When a 12 kV breaker opens, up to 26 J runs into a damper over 11.5 mm, a mean push of 2.3 kN on the mild-steel block that holds it, 36 mm wide and 9.5 mm thick, which hangs from the ceiling of the lid's stainless-steel hood; a rib is needed behind this block to pass the blow on into the hood, for 10,000 operations. With the datum where the damper's axis leaves the block's back face, the ceiling is 64 mm up, the hood's side wall 96 mm behind, with an 8 mm radius in the corner between them, and that wall ends on the lid's flange 23.6 mm below the axis. The damper, 20 mm thick, runs back 49 mm in the rib's own plane and has a lock nut 35 mm across its corners against the block; 1,500 ribs a year are wanted, for a dry tank.

Alone, the block would be a 64 mm cantilever: 2.3 kN × 64 mm on 545 mm³ gives about 270 MPa, more than mild steel's 235 MPa. The rib backs it down to 25 mm above the axis, which cuts that lever to 25 mm.

It is laser-cut from 6.35 mm mild steel, tumbled and welded in, to the stainless hood with 309L wire, since ordinary wire would leave a brittle weld there. Because the damper lies in the same plane, the rib is an angle that goes round it. The upper arm, 39 mm high, runs under the ceiling and clears the lock nut's corners by more than 7 mm. A leg 28 mm wide then follows the side wall down to the flange, so the push enters the wall over its height and not at one spot.

Even with no help from the ceiling, the arm sees only about 70 MPa: 9 from thrust, and 63 from 2.3 kN acting 44.5 mm off its middle. The inner corner has a 6 mm radius to ease the stress there. An 8 mm bevel clears the hood's bend.

The model, in OpenSCAD:

```openscad
// Damper rib. It takes the opening blow from the damper's block to the hood's side and the flange.
// Drawn flat: x runs from the hood's side wall toward the block, y runs up.
// The point where the damper's axis leaves the block's back face is [block, DOWN_PIN[1], T6 / 2], about [-127.3, 439.2, 3.2]

$fn = 96;

HOOD_T = 4.76;
T3 = 3.04;
T5 = 4.76;
T6 = 6.35;
RIM_Z = 403;
GASKET_SET = T3;
FLANGE_Z = RIM_Z + T5 + GASKET_SET;
HOOD_X = 228;
HOOD_Z0 = FLANGE_Z + T5;
HOOD_Z = 508;
HOOD_R = 8;
CEILING = HOOD_Z - HOOD_T;
MAIN = [-63, 473];
SWING = 40;
CRANK_R = 36;
CRANK_TIP = 11;
DAMPER_STROKE = 11.5;
DAMPER_SEAT = 30;
DOWN_CRANK = -90 - SWING / 2;

function polar(r, angle, about = [0, 0]) = about + r * [cos(angle), sin(angle)];

// Points of an arc from one angle to another, both ends included.
function arc(r, from, to, about) =
    let (steps = ceil($fn * abs(to - from) / 360))
    [for (i = [0 : steps]) polar(r, from + (to - from) * i / steps, about)];

DOWN_PIN = polar(CRANK_R, DOWN_CRANK, MAIN);
DAMPER_X = DOWN_PIN[0] - CRANK_TIP - 22.5 + DAMPER_STROKE;  // front of the damper's body

wall = HOOD_T - HOOD_X;
block = DAMPER_X - DAMPER_SEAT;
leg = DAMPER_X - 98;
soffit = DOWN_PIN[1] + 25;
foot_r = 5;
soffit_r = 6;

module rib() {
    linear_extrude(T6)
        polygon(concat(
            [[wall, HOOD_Z0]],
            arc(foot_r, -90, 0, [leg - foot_r, HOOD_Z0 + foot_r]),
            arc(soffit_r, 180, 90, [leg + soffit_r, soffit - soffit_r]),
            [
                [block, soffit],
                [block, CEILING],
                [wall + HOOD_R, CEILING],
                [wall, CEILING - HOOD_R]
            ]
        ));
}

rib();
```
